We need 24 webs a year that part a wheel bay from an equipment compartment, across a cart's welded body. Fans stand in the way at both ends.

Datum, in mm: x from the centre line, z from the ground, y from the web's compartment face toward the bay.

- Side plates at x = ±1,835; the body's floor, 12 thick, below z = 112; its deck, 25 thick, above z = 595. All are welded to the web.
- Wheel units turn about x = ±1,230, y = 630 and sweep a radius of 595.
- Fans, 172 in diameter, fill x = ±1,799 outward, centred on y = 50, z = 365.
- Lengthwise webs, 20 to 21.3 thick, cross at x = ±440 and ±610, slotted from the top to z = 353.5.
- Bushes for 120 holes at x = 0, ±525 and z = 220, 380. Grommets 140 × 45 under the deck at x = ±525, ±740.

The units push up with 125 kN at x = ±1,230; the deck presses down evenly.

A straight web would run through the fans, which reach from y = −36 to 136. Moving the whole web into the bay isn't possible either, as the wheels sweep to within 15 mm of its bay face.

So only the ends turn aside. The web is straight to x = ±1,560, then bends 38° toward the bay. There the turning wheels curve away from it, and the nearest point of the bent leg is still about 697 mm from their axis. The fan's edge has some 23 mm of air.

It is 20 mm S355, 483 mm high, laser cut, with each end bent once on the brake. The inside radius is 60 mm, three times the thickness, to keep the cold bend from cracking.

All slots, holes and notches lie in the straight part, clear of the bends. The slots are 23 mm wide, so thick plate still slides in. Between a slot and the notch beside it about 197 mm of height remains, which sees about 250 MPa under 32 kN m, before the deck and floor help.

The weakest place is at x = ±525, where only 110 mm remains between the upper hole and the notch. Alone, it would see about 740 MPa under 30 kN m, over twice the 345 MPa at which 20 mm S355 yields. So the web can't bear the units by itself: deck and floor must be welded along it before it is loaded. As flanges some 500 mm apart they take the 30 kN m with 60 kN each, which is about 50 MPa in a strip of the floor 100 mm wide.

The part in CadQuery (millimetres):

```python
"""Cranked web. Here y is the height above the ground, and z runs from the compartment face toward the bay: the brief's z and y."""

import math
import cadquery as cq

WIDTH = 3700
SKIRT_Z, DECK_Z = 100, 620
DECK_T = 25
SKIN_T = 15
WEB_T = 20
FLOOR_T = 12
HALF_W = WIDTH / 2
INNER_W = HALF_W - SKIN_T
WEB_TOP, WEB_FOOT = DECK_Z - DECK_T, SKIRT_Z + FLOOR_T
UNIT_X = 1230
BAY = 610  # from a unit's axis to the webs round it
BEAM_IN, BEAM_OUT = 440, UNIT_X - BAY - WEB_T / 2  # the webs of a box beam
DUCT_X = (BEAM_IN + BEAM_OUT) / 2
CRANK_X, CRANK_ANGLE, CRANK_R = 1560, 38, 60  # the web turns aside to clear the fans
LAP_PLAY = 3  # in the half-lap slots of the webs, for plate up to 1.3 over size (EN 10029); the welds close it
POWER_Z = 220
SIGNAL_Z = 380
DUCT_HOLE = 120
TOP_NOTCH = (140, 45)
BAY_RUN_X = 740


def polar(radius, angle, x=0, y=0):
    return x + radius * math.cos(math.radians(angle)), y + radius * math.sin(math.radians(angle))


def both_sides(points):
    return [(s * x, y) for s in (1, -1) for x, y in points]


WEB_H = WEB_TOP - WEB_FOOT
CROSS_DUCTS = [(x, z) for x in (-DUCT_X, 0, DUCT_X) for z in (POWER_Z, SIGNAL_Z)]


def cross_web_cuts():
    """Half-laps for the long webs, and the ways for power, signal and oil lines."""
    slots = (
        cq.Workplane("XY")
        .pushPoints(both_sides([(BEAM_IN, WEB_FOOT), (BEAM_OUT, WEB_FOOT)]))
        .rect(WEB_T + LAP_PLAY, WEB_H)
        .extrude(WEB_T)
    )
    ducts = cq.Workplane("XY").pushPoints(CROSS_DUCTS).circle(DUCT_HOLE / 2).extrude(WEB_T)
    notches = (
        cq.Workplane("XY")
        .pushPoints(both_sides([(DUCT_X, WEB_TOP), (BAY_RUN_X, WEB_TOP)]))
        .rect(TOP_NOTCH[0], 2 * TOP_NOTCH[1])
        .extrude(WEB_T)
        .edges("|Z")
        .fillet(15)
    )
    return slots, ducts, notches


CRANK_LEG = (INNER_W - CRANK_X - (CRANK_R + WEB_T) * math.sin(math.radians(CRANK_ANGLE))) / math.cos(math.radians(CRANK_ANGLE))

centre = (CRANK_X, WEB_T + CRANK_R)
outer_mid, outer_end = [polar(CRANK_R + WEB_T, f * CRANK_ANGLE - 90, *centre) for f in (0.5, 1)]
inner_mid, inner_end = [polar(CRANK_R, f * CRANK_ANGLE - 90, *centre) for f in (0.5, 1)]

web = (
    cq.Workplane("XZ", origin=(0, WEB_TOP, 0))
    .moveTo(0, 0)
    .lineTo(CRANK_X, 0)
    .threePointArc(outer_mid, outer_end)
    .lineTo(*polar(CRANK_LEG, CRANK_ANGLE, *outer_end))
    .lineTo(*polar(CRANK_LEG, CRANK_ANGLE, *inner_end))
    .lineTo(*inner_end)
    .threePointArc(inner_mid, (CRANK_X, WEB_T))
    .lineTo(0, WEB_T)
    .close()
    .extrude(WEB_H)
    .mirror("YZ", union=True)
)
for cuts in cross_web_cuts():
    web = web.cut(cuts)

result = web
```
